Suction air has to get from the heel of our lifter to a hose that starts part-way along the right arm. Coordinates are x to the right of centre, y forward from the heel, z up.

The line starts at a steel block with a 12 mm bore, at x 105, y 20, z 160, facing right. The arm's inner face is at x 160 and its top at z 140. The line should keep within 60 mm of that face, clear of the motor, and be held by the arm. It ends near y 365 and z 100, where a weld-on nipple of 16 mm diameter takes a hose. That hose carries on forward and down, a little toward the middle. Vacuum is 0.8 bar and the pump moves 8 m³/h. Thirty a year.

A rigid pipe lies flat along the arm and can be welded to it, where a hose would need clips. I take 16 x 1.5 mm pipe in S235: it matches the nipple, and its 13 mm bore keeps 8 m³/h to about 17 m/s.

From the block it runs 19 mm to the right, then turns 90 degrees forward. Its axis then lies at x 152, so the pipe just touches the arm's inner face. Fitted with a 10 degree fall, the 292 mm straight brings it down beside the arm.

A last bend of 15 degrees and a 25 mm tail aim the hose away from the arm. Both bends have the same 28 mm radius and lie in one plane, so one bending die makes the pipe without turning it.

CAD program (FreeCAD, mm):

```python
"""Cup pipe."""

import FreeCAD as App
import Part
from FreeCAD import Vector

X = Vector(1, 0, 0)
Y = Vector(0, 1, 0)
FRAME_TUBE_W = 30
HOSE_PIPE_D = 16
HOSE_PIPE_WALL = 1.5
ARM_X = 175
ARM_IN = ARM_X - FRAME_TUBE_W / 2
HOSE_PIPE_R = 28
CUP_PIPE_START = 105
CUP_PIPE_RUN = 320
CUP_PIPE_KICK = 15
CUP_PIPE_TAIL = 25


def profile(d, wall):
    outer = Part.Face(Part.Wire(Part.makeCircle(d / 2, Vector(), X)))
    inner = Part.Face(Part.Wire(Part.makeCircle(d / 2 - wall, Vector(), X)))
    return outer.cut(inner).Faces[0]


def bend(d, wall, radius, moves):
    """Tube that starts at the origin along +x and first bends toward +y."""
    here, heading, toward = Vector(), X, Y
    section = profile(d, wall)
    pieces = []
    for feed, turn, angle in moves:  # moves: (feed, turn, bend)
        step = heading * feed
        pieces.append(section.extrude(step))
        section = section.translated(step)
        here = here + step
        toward = App.Rotation(heading, turn).multVec(toward)
        if angle:
            center = here + toward * radius
            axis = heading.cross(toward)
            pieces.append(section.revolve(center, axis, angle))
            section = section.rotated(center, axis, angle)
            rotation = App.Rotation(axis, angle)
            here = center + rotation.multVec(here - center)
            heading, toward = rotation.multVec(heading), rotation.multVec(toward)
    return pieces[0].multiFuse(pieces[1:]).removeSplitter()


CUP_PIPE_X = ARM_IN - HOSE_PIPE_D / 2
CUP_PIPE = [
    (CUP_PIPE_X - CUP_PIPE_START - HOSE_PIPE_R, 0, 90),
    (CUP_PIPE_RUN - HOSE_PIPE_R, 0, CUP_PIPE_KICK),
    (CUP_PIPE_TAIL, 0, 0),
]

result = bend(HOSE_PIPE_D, HOSE_PIPE_WALL, HOSE_PIPE_R, CUP_PIPE)
Part.show(result)
```
